- Pivot of a folding drone arm: a fork on the arm turns about a fixed knuckle, by hand, through 135 degrees.
- Depths from the fork's top face:
  - upper cheek 0 to 8 mm, bored 8 mm
  - knuckle with two bronze bushes, 6 mm bore, end faces at 8.3 and 28 mm
  - lower cheek 28 to 36 mm, bored 6 mm
- Under the lower cheek: four disc springs (bore 6.2 mm, stack 2.95 mm), a 1.2 mm washer for M5, and an M5 lock nut 6.2 mm high.
- The springs must press the lower cheek on the lower bush with 1,300 N, to brake the fold.
- The pin goes in from above and is held from there while the nut is set.
- With the arm locked at full thrust: up to 1.7 kN across the pin at the lower cheek.
- Outdoors, wet; 1,200 a year.

The nut has to squeeze one cheek against the knuckle, not the whole fork. The 7.95 mm head therefore passes through the upper cheek and bears on the upper bush, 8.3 mm down, with its top flush.

The shank is 5.95 mm, to turn freely in the 6 mm bushes. At 1.7 kN its 27.8 mm² sees 61 MPa in shear. It runs 2.6 mm past the fork to centre the disc springs, and stops short of the washer, so the nut always presses on the stack; even the springs pressed flat reach further, to 2.8 mm. The last spring's bore begins 2.2 mm under the fork, and with a 0.2 mm chamfer the shank keeps its full diameter to 2.4 mm. A shank of 2.4 mm with a 0.5 mm chamfer would keep it only to 1.9 mm, and centre three springs of the four. The M5 thread starts at a 3.9 mm relief groove, the weakest section: 1,300 N on 11.9 mm² is 109 MPa.

It is turned from 420 stainless, which is strong, and resists the wet once it is hardened and polished; left soft, it would rust. So it is hardened and polished after turning, and the model's heading calls for both. A 4 mm hexagon socket in the head takes the key. The pin is 47.5 mm long and ends about 1 mm past the nut.

The model, in CadQuery:

```python
"""Hinge pin, of 420 stainless, hardened and polished. Its head, whose top is z = 0, runs in the upper cheek and bears on the upper bush; nut and disc springs draw the lower cheek against the lower bush."""

import math

import cadquery as cq

FLANGE_H = 36
PIN_D, PIN_PLAY, PIN_HEAD_D, PIN_KEY, PIN_THREAD, PIN_SHOULDER, PIN_TAIL = 6, 0.05, 8, (4, 4), 5, 2.6, 11.5  # shoulder and tail reach this far under the fork
FORK_GAP = 20
FORK_PLAY = 0.3

PIN_R, PIN_HEAD_R, PIN_L = (PIN_D - PIN_PLAY) / 2, (PIN_HEAD_D - PIN_PLAY) / 2, FLANGE_H + PIN_TAIL
PIN_HEAD_L, PIN_SHANK_L, PIN_RELIEF = (FLANGE_H - FORK_GAP) / 2 + FORK_PLAY, FLANGE_H + PIN_SHOULDER, (3.9, 1.3)
PIN_PROFILE = [(PIN_THREAD / 2 - 0.5, -PIN_L), (PIN_THREAD / 2, 0.5 - PIN_L),
               # the groove at the thread's shoulder
               (PIN_THREAD / 2, -PIN_SHANK_L - PIN_RELIEF[1]), (PIN_RELIEF[0] / 2, -PIN_SHANK_L - PIN_RELIEF[1]), (PIN_RELIEF[0] / 2, -PIN_SHANK_L),
               (PIN_R - 0.2, -PIN_SHANK_L), (PIN_R, 0.2 - PIN_SHANK_L),
               (PIN_R, -PIN_HEAD_L), (PIN_HEAD_R, -PIN_HEAD_L), (PIN_HEAD_R, 0)]

pin = (
    cq.Workplane("XZ")
    .polyline([(0, -PIN_L), *PIN_PROFILE, (0, 0)])
    .close()
    .revolve(360, (0, 0, 0), (0, 1, 0))
)

# hex socket, with a flat-bottomed hole below it
hex_socket = cq.Workplane("XY").polygon(6, PIN_KEY[0] / math.cos(math.pi / 6)).extrude(-PIN_KEY[1])
sink = cq.Workplane("XY").circle(PIN_KEY[0] / 2).extrude(-(PIN_KEY[1] + 1.5))

result = pin.cut(hex_socket).cut(sink)
```
